Housing between a robot's chassis and its 16 litre tank, 1,000 a year. It encloses the atomizer and carries the tank, 190 N when full. Wet inside.

Datum: the robot's axis at floor level, front toward -y.

- Below: four pins with M5 threads at x ±143, y ±135, under a floor sheet whose top is at z 402.2. Screws are driven from above.
- Tank: meets the housing at z 541. Outline 334 × 352 at z 400, sides leaning in 1 degree; free inside a 5 mm margin. Four 10 mm pegs at x ±142, y -100 and 70 enter grommets (14 mm hole, 2 mm panel) at z 551.
- Basin: 220 × 250, hung from a flange at z 551; 2.9 tapping screws at x ±80, y ±142.
- Front, z 482: panel 130 × 88 × 2, flush, over an M7 potentiometer with a locating tab 7.8 off centre.
- Rear, z 464: air grille 140 × 92, with clips that catch 7 behind the face.

So many seats on one wet housing call for a moulding. I choose ABS with 3 mm walls, drawn upward, with slides for the front and rear recesses. The 1 degree lean of the sides is also its draft.

The tank's weight must reach four pins, so hollow legs run from the top deck down to them. At the foot they are 17 across with a 12 bore, through which the M5 screws are driven. At 48 N a leg the stress is 48 / 114 = 0.4 MPa.

A rim 15 high with a chamfered edge centres the tank with 0.5 of play. The deck inside it has a 221 by 251 opening for the basin, and is thinned to 1.9 round the peg holes to suit the grommets.

The front recess is 2 deep and 1.5 larger than the panel all round, with 2 mm of wall behind it for the potentiometer. Upright ribs beside the rear opening give the grille's clips an edge to catch.

CAD program (FreeCAD, mm):

```python
"""Sprayer body."""

import math
import FreeCAD as App
import Part
from FreeCAD import Vector

WALL, THIN_WALL, DRAFT = 3, 2.5, 1
SLOPE = math.tan(math.radians(DRAFT))
SEAM = 0.3  # gap between neighbouring covers
BRACKET_T = 1.9
FLOOR_T = 1.21
CLEAR = {3: 3.4, 4: 4.5, 5: 5.5, 6: 6.6, 8: 8.4}
PILOT_D, BOSS_D = 2.3, 6.4  # for 2.9 tapping screws
RAIL_TOP = 394
GROMMET_HOLE, GROMMET_D, GROMMET_LIP = 14, 18, 2
BODY_W, BODY_L, BODY_R = 334, 352, 16
BODY_Z0 = 400
TANK_Z0 = 541
TANK_SKIRT = 2
BOND_GAP = 0.5
STEP_H, STEP_PLAY, STEP_LEAD_IN = 15, 0.5, 1.5  # the rim that locates the tank
STEP_INSET = TANK_SKIRT + BOND_GAP + THIN_WALL + STEP_PLAY
BODY_TOP = TANK_Z0 + 10
PEGS = [(x, y) for x in (142, -142) for y in (-100, 70)]  # they latch the tank down, and only the right way round
PANEL_W = 130
PANEL_H = 88
PANEL_T = 2
PANEL_BORDER = 1.5
KNOB_Z = 482
POT_WALL = 2
GRILLE_W = 140
GRILLE_H = 92
GRILLE_Z = 464
GRILLE_SEAT = 1.5
GRILLE_LEDGE = 4
GRILLE_OPENING, HOOK_DEPTH = (GRILLE_W - 2 * GRILLE_LEDGE, GRILLE_H - 2 * GRILLE_LEDGE), 7
DOWELS = [(x, y) for x in (143, -143) for y in (-135, 135)]
DOWEL_COLLAR_H = 5
FLOOR_Z = RAIL_TOP + GROMMET_LIP + DOWEL_COLLAR_H
FLOOR_TOP = FLOOR_Z + FLOOR_T
LEG_D = 17
BASIN_W = 220
BASIN_L = 250
BASIN_R = 20
BASIN_SCREWS = [(x, y) for x in (-80, 80) for y in (-142, 142)]
CENTRE = [(0, 0)]


def rod(d, z0, z1, at=CENTRE, on=App.Placement(), draft=0):
    """Round bosses or holes, d across at z0; with draft they narrow toward z1."""
    h = z1 - z0
    rods = []
    for x, y in at:
        if draft:
            shape = Part.makeCone(d / 2, d / 2 - h * math.tan(math.radians(draft)), h, Vector(x, y, z0))
        else:
            shape = Part.makeCylinder(d / 2, h, Vector(x, y, z0))
        rods.append(shape.transformed(on.toMatrix()))
    return rods


def oblong(w, l, z, r=0):
    """A rectangular wire at height z, its corners rounded by r."""
    x, y = w / 2, l / 2
    if not r:
        return Part.makePlane(w, l, Vector(-x, -y, z)).OuterWire
    k = r * (1 - math.sqrt(0.5))
    curves = [
        Part.LineSegment(Vector(r - x, -y, z), Vector(x - r, -y, z)),
        Part.Arc(Vector(x - r, -y, z), Vector(x - k, k - y, z), Vector(x, r - y, z)),
        Part.LineSegment(Vector(x, r - y, z), Vector(x, y - r, z)),
        Part.Arc(Vector(x, y - r, z), Vector(x - k, y - k, z), Vector(x - r, y, z)),
        Part.LineSegment(Vector(x - r, y, z), Vector(r - x, y, z)),
        Part.Arc(Vector(r - x, y, z), Vector(k - x, y - k, z), Vector(-x, y - r, z)),
        Part.LineSegment(Vector(-x, y - r, z), Vector(-x, r - y, z)),
        Part.Arc(Vector(-x, r - y, z), Vector(k - x, k - y, z), Vector(r - x, -y, z)),
    ]
    return Part.Wire([c.toShape() for c in curves])


def pad(w, l, z0, z1, on=App.Placement(), r=0, draft=0):
    """Rectangular pad or pocket, w by l at z0; with draft it narrows toward z1."""
    if draft:
        lean = (z1 - z0) * math.tan(math.radians(draft))
        shape = Part.makeLoft([oblong(w, l, z0, r), oblong(w - 2 * lean, l - 2 * lean, z1, r and r - lean)], True, True)
    else:
        shape = Part.Face(oblong(w, l, z0, r)).extrude(Vector(0, 0, z1 - z0))
    return shape.transformed(on.toMatrix())


def prism(points, z0, z1, on):
    wire = Part.makePolygon([Vector(x, y, z0) for x, y in points + points[:1]])
    return Part.Face(wire).extrude(Vector(0, 0, z1 - z0)).transformed(on.toMatrix())


def wall_plane(z, side):
    """The sprayer's front (-1) or rear (1) face at height z, looking outward."""
    origin = Vector(0, side * (BODY_L / 2 - (z - BODY_Z0) * SLOPE), z)
    return App.Placement(origin, App.Rotation(Vector(-side, 0, 0), Vector(0, -side * SLOPE, 1), Vector(0, side, SLOPE), "ZXY"))


PANEL_PLANE = wall_plane(KNOB_Z, -1)
GRILLE_PLANE = wall_plane(GRILLE_Z, 1)


def casing_size(z, inset):
    """Width, length and corner radius of the sprayer's outline at height z."""
    less = inset + (z - BODY_Z0) * SLOPE
    return BODY_W - 2 * less, BODY_L - 2 * less, BODY_R - inset


def casing(inset, z0, z1):
    """The tapering box that body and tank share."""
    w, l, r = casing_size(z0, inset)
    box = pad(w, l, z0, z1, draft=DRAFT)
    rising = [e for e in box.Edges if z0 + 0.1 < e.CenterOfMass.z < z1 - 0.1]
    return box.makeFillet(r, rising)


*well, well_r = casing_size(BODY_TOP, STEP_INSET + THIN_WALL)
body = casing(STEP_INSET, TANK_Z0, TANK_Z0 + STEP_H)
body = body.makeChamfer(STEP_LEAD_IN, [e for e in body.Edges if e.CenterOfMass.z > TANK_Z0 + STEP_H - 0.1])
body = body.fuse(casing(0, BODY_Z0, TANK_Z0))
body = body.cut(casing(WALL, BODY_Z0 - 1, TANK_Z0 - WALL))
body = body.cut(casing(STEP_INSET + THIN_WALL, TANK_Z0 - WALL - 1, BODY_TOP - WALL))
body = body.cut(pad(*well, BODY_TOP, TANK_Z0 + STEP_H, r=well_r, draft=-DRAFT))
body = body.cut(rod(GROMMET_D + 2, BODY_TOP - WALL, BODY_TOP - BRACKET_T, PEGS))
body = body.cut(rod(GROMMET_HOLE, BODY_TOP - WALL, BODY_TOP, PEGS))
body = body.fuse(rod(LEG_D, FLOOR_TOP, BODY_TOP - 1, DOWELS, draft=-DRAFT))  # hollow legs carry the tank down to the dowels
body = body.cut(rod(LEG_D - 2 * THIN_WALL, FLOOR_TOP + WALL, BODY_TOP + 1, DOWELS, draft=-DRAFT))
body = body.cut(rod(CLEAR[5], FLOOR_TOP, FLOOR_TOP + WALL, DOWELS))
body = body.cut(pad(BASIN_W + 1, BASIN_L + 1, TANK_Z0, BODY_TOP, r=BASIN_R))
body = body.fuse(rod(BOSS_D, BODY_TOP - 9, BODY_TOP - 1, BASIN_SCREWS, draft=-DRAFT))
body = body.cut(rod(PILOT_D, BODY_TOP - 9, BODY_TOP, BASIN_SCREWS))
w, low, high = PANEL_W / 2 + PANEL_BORDER + 2, -PANEL_H / 2 - PANEL_BORDER - 2, TANK_Z0 - KNOB_Z - 2
body = body.fuse(prism([(-w, low), (w, low), (w + 2, high), (-w - 2, high)], -PANEL_T - POT_WALL, -1, PANEL_PLANE))  # backs the panel's recess
body = body.cut(pad(PANEL_W + 2 * PANEL_BORDER, PANEL_H + 2 * PANEL_BORDER, -PANEL_T, 1, on=PANEL_PLANE, r=4 + PANEL_BORDER))
body = body.cut(rod(7.3, -10, 0, on=PANEL_PLANE))  # potentiometer: M7 bush and locating tab
body = body.cut(rod(3, -10, 0, [(7.8, 0)], PANEL_PLANE))
body = body.cut(pad(GRILLE_W + 2 * SEAM, GRILLE_H + 2 * SEAM, -GRILLE_SEAT, 1, on=GRILLE_PLANE, r=5))
x, low, high = GRILLE_OPENING[0] / 2, -34, TANK_Z0 - GRILLE_Z - 2
for s in (1, -1):  # ribs that the grille's clips hook behind
    rib = [(s * (x + u), v) for u, v in ((-0.2, low), (1.3, low), (2.4, high), (-1.3, high))]
    body = body.fuse(prism(rib, -HOOK_DEPTH, -2, GRILLE_PLANE))
body = body.cut(pad(*GRILLE_OPENING, -HOOK_DEPTH, 0, on=GRILLE_PLANE, r=3))

result = body.removeSplitter()
Part.show(result)
```
